Inside a wood stove, air for the window has to climb from a duct below the door opening to one above it, in both front corners. We need the piece that forms this passage: two a stove, 4,000 a year.

From the stove's centreline, outer front face and floor underside:
- Front wall inside at y = 5, side wall inside at x = 265, floor top at z = 5, roof plate underside at z = 496. The floor meets the front in a bend of 5 mm inside radius.
- The lower duct ends at x = 222 and is open inside from y = 5 to 57, z = 5 to 107. The upper one also ends at x = 222, open from y = 5 to 57 and up to z = 496. Its floor slopes from z = 432 at the rear down to 407 at y = 12, where the air leaves for the window.
- A door catch reaches x = 218. Floor bricks start at y = 63.

Free area at least 1,800 mm² throughout. One side faces the fire, and the joints must be airtight.

Front wall and side wall already form two sides of the passage, so an angle closes it: 3 mm S235, laser cut, bent once and welded to its neighbours. One leg stands at x = 222, where both cross ducts end, 4 mm clear of the catch. The other has its rear face at y = 60, 3 mm ahead of the bricks. Between them and the walls 40 x 52 mm stays free, or 2,080 mm².

Two ports of 38 x 56 mm, each about 2,100 mm², open into the lower and upper ducts. Their corners are rounded to 5 mm.

The piece is 491 mm long and the same at both ends, so turned over it fits the opposite corner. A 5 mm chamfer at the front of the lower end clears the floor's bend; the upper end has it too, because it is the lower end on the other side.

The model, in CadQuery:

```python
"""Jamb duct. x and y are the brief's; z = 0 is at mid-length, 250.5 mm above the floor's underside."""

import cadquery as cq

PLATE = 5
DUCT = 3
HALF = 270
HEIGHT = 504
INSIDE = HALF - PLATE
DUCT_Y = 60
JAMB_X = 222
ROOF_Z = HEIGHT - 8
JAMB_PORT = (38, 56)
JAMB_PORT_AT = (31, 208)

# Folded sheet with an inside radius of one thickness
jamb = (
    cq.Workplane("XY")
    .moveTo(JAMB_X, PLATE)
    .lineTo(JAMB_X, DUCT_Y - 2 * DUCT)
    .tangentArcPoint((JAMB_X + 2 * DUCT, DUCT_Y), relative=False)
    .lineTo(INSIDE, DUCT_Y)
    .lineTo(INSIDE, DUCT_Y - DUCT)
    .lineTo(JAMB_X + 2 * DUCT, DUCT_Y - DUCT)
    .tangentArcPoint((JAMB_X + DUCT, DUCT_Y - 2 * DUCT), relative=False)
    .lineTo(JAMB_X + DUCT, PLATE)
    .close()
    .extrude((ROOF_Z - PLATE) / 2, both=True)
    .edges("|X")
    .edges("<Y")
    .chamfer(PLATE)
)

ports = (
    cq.Sketch()
    .push([JAMB_PORT_AT, (JAMB_PORT_AT[0], -JAMB_PORT_AT[1])])
    .rect(*JAMB_PORT)
    .reset()
    .vertices()
    .fillet(5)
)
jamb = jamb.cut(
    cq.Workplane("YZ", origin=(JAMB_X, 0, 0)).placeSketch(ports).extrude(DUCT)
)

result = jamb
```
